We need a handle for the top of an upright adjusting screw on a small plough. The driver turns it to set the plough upright, often in gloves, with the plough lifted clear of the ground.

The screw's top is flat, on a 16 mm thread, and the handle is welded to it for good. Turning takes about 4 N·m, and nobody should need more than 100 N at the hand. A block 33 mm in diameter climbs the screw, and the handle has to stop it at the top. The block can only be screwed on from the top, as it cannot pass the plain shoulder at the screw's foot. Assume that someone will lean on the end of it with 100 N in any direction. It is out in the weather all year, and we need 500 a year.

One piece of 12.7 mm S355 round rod, bent once, is enough. It lies across the screw's top and is welded there, so the rod itself is the stop for the climbing block.

On one side it runs out 22 mm and turns up through 76 degrees on a 24 mm radius into an 84 mm straight grip. A gloved hand is about 100 mm wide, so it overhangs the open end a little. Stopping short of a right angle leans the grip outward, which adds 20 mm of lever at its end. At mid-grip the hand is about 55 mm from the screw's axis, so 4 N·m takes some 73 N.

On the other side the rod runs on to 42 mm from the axis, so the block is stopped on both sides of the screw.

A 100 N push on the end gives about 12 N·m at the screw, or 60 MPa in the rod. The block must be on the screw before the rod is welded, as it cannot be fitted afterwards. Paint goes on after welding.

CAD program (CadQuery, mm):

```python
"""Tilt crank.

The origin is on the rod's centre line, at the end away from the grip.
The screw's axis is at x = 42, its top at y = -6.35, and +y points up along it.
"""

import math

import cadquery as cq

GRIP_D = 12.7
TILT_CRANK = [64, (76, 24), 84]

start, (angle, radius), end = TILT_CRANK
bend = math.radians(angle)

# A bent bar's axis: from the origin along x, turning toward y.
line = (
    cq.Workplane("XY")
    .hLine(start)
    .tangentArcPoint((radius * math.sin(bend), radius * (1 - math.cos(bend))))
    .polarLine(end, angle)
    .wire()
)

result = cq.Workplane("YZ").circle(GRIP_D / 2).sweep(line)
```
